- This part closes a robot's pedestal at the top and is the seat on which the robot's foot is bolted.
- Datum: the centre of the upper face.
- Robot foot: four M16 bolts on a 300 mm square, reaching 22 mm below the seat. Two 12 mm dowels at (110, 150) and (−120, −150) set its position.
- Below: a 220 mm tube on the centre, and four ribs on the diagonals that reach 180 mm out. All are welded on.
- Around: a sheet skirt, 367.9 mm square inside with 16 mm corners, welded to the edge.
- Four floor anchors lie on the x and y axes, 142 mm out. They are tightened from above with a 30 mm socket.
- Tilt in a crash: 9 kN m.
- Yearly need: 300.

The seat must be flat and the bolts need thread, so I start from 25 mm S235 plate. The foot bolts find 22 mm of thread in it. In a crash the two bolts on one side share the tilt at a lever of about 320 mm: 9,000 / (2 × 0.32) = 14 kN each.

The outline, the 160 mm centre hole and the four anchor holes are laser-cut. The anchor holes are 48 mm, so the 30 mm socket passes with room to tilt. They start 118 mm from the centre and leave 8 mm beside the tube for its weld.

Welding pulls the plate out of flat. The M16 threads and dowel holes are therefore finished afterwards, and the face is ground to leave 24.7 mm. The dowel holes are 0.02 mm under size, so the pins stay in the plate when the robot is lifted off. Their uneven places let it go on one way round only.

The model, in build123d:

```python
"""Top plate. z = 0 is the underside; the brief's datum, the centre of the upper face, lies at z = 24.7."""

import functools
import math
from collections import namedtuple
from dataclasses import dataclass
from build123d import *

DRIVEN = 0.02
Thread = namedtuple("Thread", "pitch clear head sink key")  # ISO 261, ISO 273, ISO 4762
M = {3: Thread(0.5, 3.4, 5.5, 6.5, 2.5), 4: Thread(0.7, 4.5, 7, 8, 3), 5: Thread(0.8, 5.5, 8.5, 10, 4), 6: Thread(1, 6.6, 10, 11, 5),
     8: Thread(1.25, 9, 13, 15, 6), 10: Thread(1.5, 11, 16, 18, 8), 12: Thread(1.75, 13.5, 18, 20, 10), 16: Thread(2, 17.5, 24, 26, 14)}
DOWEL = 6
PEDESTAL_H, SKIRT_LOW, SKIRT_FOOT, SKIRT_TOP, SKIRT_CORNER, SKIRT_T = 484, 15, 514, 374, 16, 3
PLATE_T, TOP_T, WELD_GAP = 25, 24.7, 0.05  # the top plate is ground flat
ANCHOR_R = 142
ANCHOR_ACCESS = 48
PLATE_BORE = 160
FOOT_DOWEL = (12, 30, 11)
FOOT_DOWELS = [(110, 150), (-120, -150)]
FOOT_BOLTS = 300
WAYS = {"+X": Vector(1, 0, 0), "-X": Vector(-1, 0, 0), "+Y": Vector(0, 1, 0), "-Y": Vector(0, -1, 0), "+Z": Vector(0, 0, 1), "-Z": Vector(0, 0, -1)}


def across(way, level):
    """The sketch plane square to a way. Its two coordinates are the other two axes, in order: y z, x z or x y."""
    return {"X": Plane.YZ.offset(level), "Y": Plane.XZ.offset(-level), "Z": Plane.XY.offset(level)}[way[1]]


def spot(way, level, at=(0, 0), turn=0):
    """A place on that plane, with z along the way."""
    plane = across(way, level)
    return Plane(plane.from_local_coords(at), x_dir=plane.x_dir, z_dir=WAYS[way]).location * Rot(0, 0, turn)


def below(way, level, depth):
    return level - depth if way[0] == "+" else level + depth


def polar(radius, angle, centre=(0, 0)):
    return centre[0] + radius * math.cos(math.radians(angle)), centre[1] + radius * math.sin(math.radians(angle))


def ring(pcd, count, start=0, centre=(0, 0)):
    return [polar(pcd / 2, start + 360 * k / count, centre) for k in range(count)]


def corners(w, h, centre=(0, 0)):
    return [(centre[0] + u * w / 2, centre[1] + v * h / 2) for u, v in ((1, 1), (-1, 1), (-1, -1), (1, -1))]


def polygon(points, radius=0):
    with BuildSketch(mode=Mode.PRIVATE) as sketch:
        with BuildLine():
            Polyline(*points, close=True)
        make_face()
        if radius:
            fillet(sketch.vertices(), radius)
    return sketch.sketch


def octagon_points(w, h, corner, at=(0, 0)):
    a, b = w / 2, h / 2
    return [(at[0] + u, at[1] + v) for u, v in ((a, b - corner), (a - corner, b), (corner - a, b), (-a, b - corner), (-a, corner - b), (corner - a, -b), (a - corner, -b), (a, corner - b))]


def octagon(flats, corner=None, at=(0, 0)):
    """A square with its corners cut; regular, if no corner is given."""
    return polygon(octagon_points(flats, flats, corner or flats * (1 - math.tan(math.pi / 8)) / 2, at))


def discs(*circles):
    """Circles (d, at) run together; with more than one, their waists stay sharp."""
    with BuildSketch(mode=Mode.PRIVATE) as sketch:
        for d, at in circles:
            with Locations(at):
                Circle(d / 2)
    return sketch.sketch


def prism(outline, axis, start, end, draft=0, mode=Mode.ADD):
    """Extrudes an outline along an axis; with draft it narrows toward the end."""
    plane = across("+" + axis, start)
    way = WAYS[("+" if end > start else "-") + axis]
    faces = [face if face.normal_at().dot(way) > 0 else -face for face in (plane * outline).faces()]
    return extrude(faces, abs(end - start), taper=draft, mode=mode)


def spin(profile, place=Location(), mode=Mode.ADD):
    """Revolves a profile of (radius, height) about the z axis of a place."""
    points = [p for p, q in zip(profile, [*profile[1:], profile[0]]) if math.dist(p, q) > 1e-6]
    face = Face(Wire.make_polygon([(r, 0, z) for r, z in points]))
    return revolve(place * face, Axis(place.position, Plane(place).z_dir), mode=mode)


@dataclass(frozen=True)
class Holes:
    """Drilled holes. A blind thread has its core drilled four pitches deeper; sink is a counterbore's (d, depth); flat: the drill has no point; bored: a boring head does the reamer's work."""
    name: str
    way: str
    level: float
    points: list
    d: float
    depth: float
    through: bool = False
    pitch: float = 0
    reamed: bool = False
    sink: tuple = (0, 0)
    flat: bool = False
    bored: bool = False

    @property
    def core(self):
        """Diameter and depth of the drilled hole."""
        if self.reamed:
            return round(self.d, 1) - (0.2 if self.d <= 13 else 0.25), self.depth + (0 if self.through else 0.6)
        return round(self.d - self.pitch + 0.01, 1), self.depth + (0 if self.through else math.ceil(4 * self.pitch))

    def cut(self):
        (sink_d, sink_depth), (core_d, core_depth) = self.sink, self.core
        mouth = [(sink_d / 2, 0), (sink_d / 2, -sink_depth)] if sink_d else []
        tail = [(core_d / 2, -self.depth), (core_d / 2, -core_depth)] if core_depth > self.depth else []
        hole = spin([(0, 0), *mouth, (self.d / 2, -sink_depth), (self.d / 2, -self.depth), *tail, (0, -core_depth)], mode=Mode.PRIVATE)
        add([spot(self.way, self.level, at) * hole for at in self.points], mode=Mode.SUBTRACT)

    def seats(self, lift=0):
        """Where the heads of its screws bear."""
        return [spot(self.way, below(self.way, self.level, self.sink[1] - lift), at) for at in self.points]

    @property
    def threads(self):
        ends = [[spot(self.way, below(self.way, self.level, depth), at).position for depth in (self.sink[1], self.depth)] for at in self.points]
        return [{"male": False, "d": self.d, "pitch": self.pitch, "from": a, "to": b} for a, b in ends]


def tapped(name, way, level, points, size, depth, through=False):
    return Holes(name, way, level, points, size, depth, through, M[size].pitch)


def dowelled(way, level, points, depth, through=False, d=DOWEL - DRIVEN):
    """A dowel is driven into a hole that is reamed under its size, and slips into one that is over."""
    return Holes("dowel holes", way, level, points, d, depth, through, reamed=True)


def machine(cuts):
    for feature in cuts:
        feature.cut()


SKIRT_SLOPE = (SKIRT_FOOT - SKIRT_TOP) / 2 / (PEDESTAL_H - SKIRT_LOW)
ANCHORS = ring(2 * ANCHOR_R, 4)


def skirt_room(z):
    """The outline that fits into the skirt at a height."""
    inset = SKIRT_T * math.hypot(1, SKIRT_SLOPE) + WELD_GAP
    return octagon(round(SKIRT_FOOT - 2 * (SKIRT_SLOPE * (z - SKIRT_LOW) + inset), 1), SKIRT_CORNER)


TOP_PLATE_CUTS = [tapped("base bolts", "+Z", PLATE_T, corners(FOOT_BOLTS, FOOT_BOLTS), 16, PLATE_T, True), dowelled("+Z", PLATE_T, FOOT_DOWELS, PLATE_T, True, FOOT_DOWEL[0] - DRIVEN)]


@functools.cache
def top_plate_blank():
    with BuildPart() as part:
        prism(skirt_room(PEDESTAL_H), "Z", 0, PLATE_T)
        prism(discs((PLATE_BORE, (0, 0)), *((ANCHOR_ACCESS, at) for at in ANCHORS)), "Z", 0, PLATE_T, mode=Mode.SUBTRACT)
    return part.part


with BuildPart() as part:
    add(top_plate_blank())
    machine(TOP_PLATE_CUTS)
    split(bisect_by=Plane.XY.offset(TOP_T), keep=Keep.BOTTOM)

result = part.part
```
